A driven wheel with its motor inside needs a closed outer lid, which turns with it, carries a bearing and holds the magnet for an angle sensor. All heights start at the rotor ring's outer side face; plus is outward.

- 600 are needed a year.
- Ring: bore 112 H8, outside 130 mm, six M4 threads on a 60.5 mm radius.
- Bearing: 35 × 10 mm, from −13 to −3 mm; its outer ring turns under the load.
- The stator leaves a 60 mm bore round the bearing. Its winding reaches out to −3 mm, and the rotor's magnets, in the ring's bore, to −2.2 mm.
- The fixed shaft ends at −3 mm. A 16 mm sensor board sits on its tip, with its chip's face at −0.5 mm.
- Magnet: 6 mm across, 3 mm thick, on the axis, 1 mm from the chip.
- A fixed guard plate stands at 10 mm.
- Worst bearing load: 1050 N radial.
- The 0.5 mm motor air gap must keep 0.3 mm.
- Wet floors and disinfectant.

The bearing lies inside the motor, so the lid gets a hub that reaches 13 mm inward. It is 44 mm across at its mouth, which leaves a 4.5 mm wall round the bearing, and it keeps over 6 mm to the stator's bore. At 1050 N the seat sees 1050/(35 × 10) = 3 MPa, easy for aluminium 6061-T6.

Spigot, seat and magnet pocket are turned in one chucking, since all three must run true to the shaft. The spigot is 111.96 mm and the press seat 34.975 mm. Aluminium outgrows the bearing's steel by about 0.0004 mm a degree at this size, so a lid 40 degrees warmer loses 0.016 of the 0.025 mm press; retaining compound in the seat keeps the ring from creeping then.

Behind the bearing a 29 mm chamber gives the sensor board room. The magnet's pocket is 2 mm deep, so the magnet stands 1 mm proud and its face is 1 mm from the chip. The roof over it keeps 2.5 mm and has no opening for water. The outside ends at 6 mm, 4 mm from the guard.

CAD program (CadQuery, mm):

```python
"""Outer cover."""

import cadquery as cq

CLEAR = {3: 3.4, 4: 4.5, 6: 6.6}  # clearance holes
RING_W, RING_BORE, COVER_SCREWS, COVER_SCREW_R = 34, 112, 6, 60.5
COVER_D = 129.6
COVER_T = 4
SPIGOT_D = RING_BORE - 0.04
SPIGOT_H = 2
BEARING_OD = 35
BEARING_W = 10
BEARING_LIP = 29
OUTER_BEARING_Z = 4
SHAFT_TIP = OUTER_BEARING_Z + BEARING_W
COVER_SEAT_D = BEARING_OD - 0.025
SENSE_D = 6
SENSE_H = 3
SENSE_Z = SHAFT_TIP + 3.5


def half_section(*corners):
    """The half section of a round piece, from (diameter, z)."""
    return cq.Workplane("XZ").polyline([(d / 2, z) for d, z in corners]).close()


def cover_rim():
    """The spigot and flange; z = 0 bears on the ring."""
    return [(SPIGOT_D - 0.6, -SPIGOT_H), (SPIGOT_D, 0.3 - SPIGOT_H), (SPIGOT_D, 0), (COVER_D, 0), (COVER_D, COVER_T - 0.5), (COVER_D - 1, COVER_T)]


def make_outer_cover():
    """Closed; the encoder's magnet sits in its middle."""
    mouth, seat, pocket = (z - RING_W / 2 for z in (OUTER_BEARING_Z, SHAFT_TIP, SENSE_Z + SENSE_H))
    return (
        half_section((BEARING_OD + 1, mouth), (44, mouth), (48, -SPIGOT_H), *cover_rim(), (64, COVER_T), (60, COVER_T + 2), (0, COVER_T + 2), (0, pocket), (SENSE_D + 0.1, pocket),
                     (SENSE_D + 0.1, pocket - 2), (BEARING_LIP, pocket - 2), (BEARING_LIP, seat), (COVER_SEAT_D, seat), (COVER_SEAT_D, mouth + 0.5))
        .revolve(360, (0, 0, 0), (0, 1, 0))
        .copyWorkplane(cq.Workplane("XY", origin=(0, 0, COVER_T)))
        .polarArray(COVER_SCREW_R, 0, 360, COVER_SCREWS)
        .hole(CLEAR[4])
    )


result = make_outer_cover()
```
